Main shell half of a 3 in ball valve, 2,000 a year. Datum: ball centre; pipe along y, stem up z; mm.

- Pipe flange, face at y −97.5: 190.5 across, raised face 127 × 1.6, four 19 holes on 152.4 at 45°, 5/8 in heavy nuts behind. Bore 76.
- Cap, metal to metal at y 29: rim 199, spigot 126.9 × 7, M12 studs on 165 at 0, 65, 115, 180, 240, 300° from x towards z. Gasket 127.5 × 136.5, squeezed to 2.5.
- Ball 120; seat 103.8, back at y −48.
- Stem 24.5, put in from inside, its 32 shoulder under a bearing 32.9 × 3, top at z 69; packing 32 across, from z 75.
- Top face z 98.5: 3/8-16 studs at x ±30.5; bracket, M10 on 110 × 32.
- Tag rivets 2.4 × 6 in the flange rim, y −87, at 0 and ±52° from the top.

Loads: 19 bar, 29 in test; 126 N m through the 3/8 studs. Wall 5.6 minimum. Corrosive cargo.

The body holds pressure and locates everything else, in corrosive cargo. I cast it in 316 by the lost-wax process, since the ribs and pad would waste much bar, then machine the working faces.

The cavity is 62 mm in radius inside a 70 mm chamber, which clears the ball by 2 mm. The hub tapers to 57 mm radius so the heavy nuts can turn. The least wall, 6.6 mm, lies between that taper and the seat pocket's corner.

The joint flange is 13 mm thick, a little over one stud diameter of thread. Beside the two level studs the root fillet is cut back.

A 136 × 58 × 15 mm pad carries the bracket, on a 50 mm boss, a cross rib and a web. The stem hole is 25.5 mm, so the stem never rubs on the body. The port is bored to 76 mm, then left as cast and widening to 79 mm at the flange.

CAD program (build123d, mm):

```python
"""Body."""

from math import cos, radians, sin, sqrt, tan
from build123d import *

BORE, MOUTH, PORT_END, PORT_STEP = 76, 79, 75, 0.75  # each port is bored from the seat to its step, and left as cast beyond
PORT_EDGE = 2  # a chamfer lets the flow rinse the gap beside the seat's lip
BODY_END = 97.5
FLANGE_D, FLANGE_T = 190.5, 20
RAISED_D, RAISED_H = 127, 1.6
BOLT_CIRCLE, BOLT_HOLE, BOLTS = 152.4, 19, 4
CHAMBER_R, HUB_R = 70, 62.5
HUB_END, HUB_END_R, HUB_ROUND = 57, 57, 4  # the hub tapers to clear the pipe flange's 5/8 in heavy hex nuts, ASME B18.2.2
NECK_R, CAVITY_R, POCKET_D, POCKET_FLOOR = 47, 62, 104, 48
ROOT_FILLET, NECK_FILLET, BLEND, EDGE_ROUND, RIM_ROUND = 9, 6, 2.5, 2, 1
JOINT_D, JOINT_FRONT, JOINT_BACK = 199, 16, 41
JOINT_FACE = 29  # where body and cap meet, metal to metal
NOTCH_W, NOTCH_DEEP = 8.5, 2.8
REGISTER_D = 127
REGISTER_DEEP = 8
SEAL_T = 2.5
RECESS_D = 138
STUD_CIRCLE, STUD_RELIEF = 165, 19
STUD_ANGLES = (0, 65, 115, 180, 240, 300)  # the top two stand closer, so that the cap goes on one way only
STUD_D, STUD_PITCH = 12, 1.75
STUD_TAPPED = 19
STUD_DRILLED = 22
PAD_L, PAD_W, PAD_T, PAD_TOP, PAD_CORNER = 136, 2 * JOINT_FACE, 15, 98.5, 4
PAD_UNDER = PAD_TOP - PAD_T
PAD_HOLES_X, PAD_HOLES_Y, PAD_THREAD, PAD_PITCH = 110, 32, 10, 1.5
PAD_TAPPED, PAD_DRILLED = 18, 20.5
BOSS_D, RIB_L, RIB_FRONT, RIB_ROUND, RIB_FILLET = 50, 104, -5.5, 2, 3.5
WEB_FRONT, WEB_FOOT, WEB_FOOT_L = 10, 40, 116
SHOULDER = 66
BLADE_TIP = 47.5
STEM_HOLE = 25.5
BEARING_T = 3
BEARING_SEAT = 33
PACKING_D = 32
PACKING_FLOOR = 75
INCH = 25.4
GLAND_SPAN = 61
GLAND_THREAD = 3 / 8 * INCH
GLAND_PITCH = INCH / 16
GLAND_TAPPED = 14
GLAND_DRILLED = 17
TAG_Y = -87
RIVET_ANGLES = (-52, 0, 52)
RIVET_D = 2.5
RIVET_DRILLED = 8
BREAK = 0.5  # chamfer at tapped holes, packing bore and port; the pedestal also runs this far into the pad
LOW, HIGH = (Align.CENTER, Align.CENTER, Align.MIN), (Align.CENTER, Align.CENTER, Align.MAX)


def leg(radius, other):
    """The second coordinate of a point on a circle."""
    return sqrt(radius**2 - other**2)


def corners(sketch, *points):
    return [sketch.vertices().sort_by_distance((*point, 0))[0] for point in points]


def across(y):
    """The plane square to the flow at y, looking along +y."""
    return Plane((0, y, 0), x_dir=(1, 0, 0), z_dir=(0, 1, 0))


def ring_of(count, diameter, first=0):
    """The x and z of holes that are evenly spaced round the flow."""
    return [(diameter / 2 * cos(radians(a)), diameter / 2 * sin(radians(a))) for a in (first + k * 360 / count for k in range(count))]


BOLT_PLACES = ring_of(BOLTS, BOLT_CIRCLE, 45)
STUD_PLACES = [(STUD_CIRCLE / 2 * cos(radians(a)), STUD_CIRCLE / 2 * sin(radians(a))) for a in STUD_ANGLES]
PAD_PLACES = [(x * PAD_HOLES_X / 2, y * PAD_HOLES_Y / 2) for x, y in ((-1, -1), (1, -1), (1, 1), (-1, 1))]
GLAND_PLACES = [(-GLAND_SPAN / 2, 0), (GLAND_SPAN / 2, 0)]
RIVET_PLACES = [Pos(0, TAG_Y, 0) * Rot(0, a, 0) * Pos(0, 0, FLANGE_D / 2) for a in RIVET_ANGLES]


def turned(points):
    """A ring or pin about z, from its half section as radius and height."""
    with BuildPart() as part:
        with BuildSketch(Plane.XZ):
            Polygon(*points, align=None)
        revolve(axis=Axis.Z)
    return part.part


def tapped_hole(d, pitch, tapped, drilled):
    """The room that drill, countersink and tap leave, from z = 0 down."""
    core = round(d - pitch, 1) / 2
    return turned([(0, 0), (0, -drilled - core * tan(radians(20))), (core, -drilled), (core, -tapped), (d / 2, -tapped), (d / 2, -BREAK), (d / 2 + BREAK, 0)])


def pipe_end(end):
    """Half section of seat hub, neck and pipe flange, out to the raised face at y = end."""
    back, front = end - FLANGE_T, end - RAISED_H
    with BuildSketch() as section:
        Polygon((0, JOINT_FACE), (HUB_R, JOINT_FACE), (HUB_END_R, HUB_END), (NECK_R, HUB_END), (NECK_R, back), (FLANGE_D / 2, back), (FLANGE_D / 2, front),
                (RAISED_D / 2, front), (RAISED_D / 2, end), (0, end), align=None)
        fillet(corners(section, (HUB_END_R, HUB_END)), HUB_ROUND)
        fillet(corners(section, (NECK_R, HUB_END), (NECK_R, back)), NECK_FILLET)
        fillet(corners(section, (FLANGE_D / 2, back)), EDGE_ROUND)
        fillet(corners(section, (FLANGE_D / 2, front), (RAISED_D / 2, front)), RIM_ROUND)
    return section.sketch


def pocket_and_bore():
    """The turned faces, from the corner of the seat pocket to the port's step."""
    return [(POCKET_D / 2, POCKET_FLOOR), (BORE / 2 + PORT_EDGE, POCKET_FLOOR), (BORE / 2, POCKET_FLOOR + PORT_EDGE), (BORE / 2, PORT_END)]


def mouth(end):
    """The port's cast, tapering end, from its step out to y = end."""
    return [(BORE / 2 + PORT_STEP, PORT_END + PORT_STEP), (MOUTH / 2, end - BREAK), (MOUTH / 2 + BREAK, end)]


def passage(end):
    """Half section of the ball's cavity, the seat pocket and the port, from the ball's centre to y = end."""
    pocket = (POCKET_D / 2, leg(CAVITY_R, POCKET_D / 2))
    with BuildSketch() as section:
        with BuildLine():
            Polyline(pocket, *pocket_and_bore(), *mouth(end), (0, end), (0, 0), (CAVITY_R, 0))
            RadiusArc((CAVITY_R, 0), pocket, -CAVITY_R)
        make_face()
    return section.sketch


def notch():
    """The vee across the joint's rim that lines the cap up with the body."""
    with BuildPart() as vee:
        with BuildSketch(across(JOINT_FRONT)):
            Polygon((NOTCH_DEEP - JOINT_D / 2, 0), (-NOTCH_DEEP - JOINT_D / 2, NOTCH_W), (-NOTCH_DEEP - JOINT_D / 2, -NOTCH_W), align=None)
        extrude(amount=JOINT_BACK - JOINT_FRONT)
    return vee.part


def pedestal_plan(web):
    """Stem boss, cross rib and a web of that length, seen from above."""
    back = (Align.CENTER, Align.MIN)
    with BuildSketch() as plan:
        Circle(BOSS_D / 2)
        with Locations((0, RIB_FRONT)):
            Rectangle(RIB_L, JOINT_FACE - RIB_FRONT, align=back)
        with Locations((0, WEB_FRONT)):
            Rectangle(web, JOINT_FACE - WEB_FRONT, align=back)
        for x, y, radius in ((leg(BOSS_D / 2, RIB_FRONT), RIB_FRONT, NECK_FILLET), (RIB_L / 2, RIB_FRONT, RIB_ROUND), (RIB_L / 2, WEB_FRONT, RIB_FILLET), (web / 2, WEB_FRONT, RIB_ROUND)):
            fillet(corners(plan, (x, y), (-x, y)), radius)
    return plan.sketch


def body_outside():
    """The body's cast form, still solid."""
    with BuildPart() as body:
        with BuildSketch() as section:
            add(pipe_end(BODY_END).mirror(Plane.XZ))
            with BuildLine():
                Polyline((CHAMBER_R, 0), (CHAMBER_R, JOINT_FRONT), (JOINT_D / 2, JOINT_FRONT), (JOINT_D / 2, JOINT_FACE), (0, JOINT_FACE), (0, -CHAMBER_R))
                RadiusArc((0, -CHAMBER_R), (CHAMBER_R, 0), -CHAMBER_R)
            make_face()
            fillet(corners(section, (CHAMBER_R, JOINT_FRONT)), ROOT_FILLET)
            fillet(corners(section, (HUB_R, -leg(CHAMBER_R, HUB_R))), NECK_FILLET)
            fillet(corners(section, (JOINT_D / 2, JOINT_FRONT)), RIM_ROUND)
        add(revolve(axis=Axis.Y, mode=Mode.PRIVATE).rotate(Axis.Y, 90))

        with BuildPart() as pedestal:  # boss, rib and web under the pad
            loft([Pos(0, 0, WEB_FOOT) * pedestal_plan(WEB_FOOT_L), Pos(0, 0, PAD_UNDER + BREAK) * pedestal_plan(PAD_L)], ruled=True)
            with Locations((0, 0, PAD_UNDER)):
                Box(PAD_L + 4 * BLEND, PAD_W, PAD_T, align=LOW)
            fillet([e for e in pedestal.edges(Select.NEW) if (e @ 0.5).Y < JOINT_FACE - 1], BLEND)
        fillet([e for e in body.edges(Select.NEW) if (e @ 0.5).Z < PAD_UNDER - 1 and (e @ 0.5).Y < JOINT_FACE - 1], BLEND)
        split(bisect_by=Plane.XY.offset(PAD_TOP), keep=Keep.BOTTOM)
        with BuildPart(mode=Mode.SUBTRACT):  # the pad's outline, down to the joint's rim
            with BuildSketch(Plane.XY.offset(PAD_TOP)):
                Rectangle(JOINT_D, 2 * PAD_W)
                RectangleRounded(PAD_L, PAD_W, PAD_CORNER, mode=Mode.SUBTRACT)
            extrude(amount=WEB_FOOT - PAD_TOP)
            Cylinder(JOINT_D / 2 + BLEND, 2 * PAD_W, rotation=(90, 0, 0), mode=Mode.SUBTRACT)

        with BuildSketch(across(JOINT_FRONT)):  # the root fillet is cut back beside the two level studs
            with GridLocations(STUD_CIRCLE, 0, 2, 1):
                Circle(STUD_RELIEF / 2)
        extrude(amount=-ROOT_FILLET, mode=Mode.SUBTRACT)
        add(notch(), mode=Mode.SUBTRACT)
    return body.part


with BuildPart() as body:
    add(body_outside())
    with BuildSketch():  # passage, spigot register and seal recess
        add(passage(BODY_END).mirror(Plane.XZ))
        Polygon((0, 0), (CAVITY_R, 0), (CAVITY_R, JOINT_FACE - REGISTER_DEEP), (REGISTER_D / 2, JOINT_FACE - REGISTER_DEEP), (REGISTER_D / 2, JOINT_FACE - SEAL_T),
                (RECESS_D / 2, JOINT_FACE - SEAL_T), (RECESS_D / 2, JOINT_FACE), (0, JOINT_FACE), align=None)
    revolve(axis=Axis.Y, mode=Mode.SUBTRACT)
    # bearing seat, stem hole and packing bore
    add(turned([(0, BLADE_TIP), (BEARING_SEAT / 2, BLADE_TIP), (BEARING_SEAT / 2, SHOULDER + BEARING_T), (STEM_HOLE / 2, SHOULDER + BEARING_T), (STEM_HOLE / 2, PACKING_FLOOR),
                (PACKING_D / 2, PACKING_FLOOR), (PACKING_D / 2, PAD_TOP - BREAK), (PACKING_D / 2 + BREAK, PAD_TOP), (0, PAD_TOP)]), mode=Mode.SUBTRACT)
    with BuildSketch(across(-BODY_END)):
        with Locations(BOLT_PLACES):
            Circle(BOLT_HOLE / 2)
    extrude(amount=FLANGE_T, mode=Mode.SUBTRACT)
    with Locations([(x, JOINT_FACE, z) for x, z in STUD_PLACES]):
        add(tapped_hole(STUD_D, STUD_PITCH, STUD_TAPPED, STUD_DRILLED), rotation=(-90, 0, 0), mode=Mode.SUBTRACT)
    with Locations((0, 0, PAD_TOP)):
        with Locations(PAD_PLACES):
            add(tapped_hole(PAD_THREAD, PAD_PITCH, PAD_TAPPED, PAD_DRILLED), mode=Mode.SUBTRACT)
        with Locations(GLAND_PLACES):
            add(tapped_hole(GLAND_THREAD, GLAND_PITCH, GLAND_TAPPED, GLAND_DRILLED), mode=Mode.SUBTRACT)
    with Locations(RIVET_PLACES):
        Cylinder(RIVET_D / 2, RIVET_DRILLED, align=HIGH, mode=Mode.SUBTRACT)

result = body.part
```
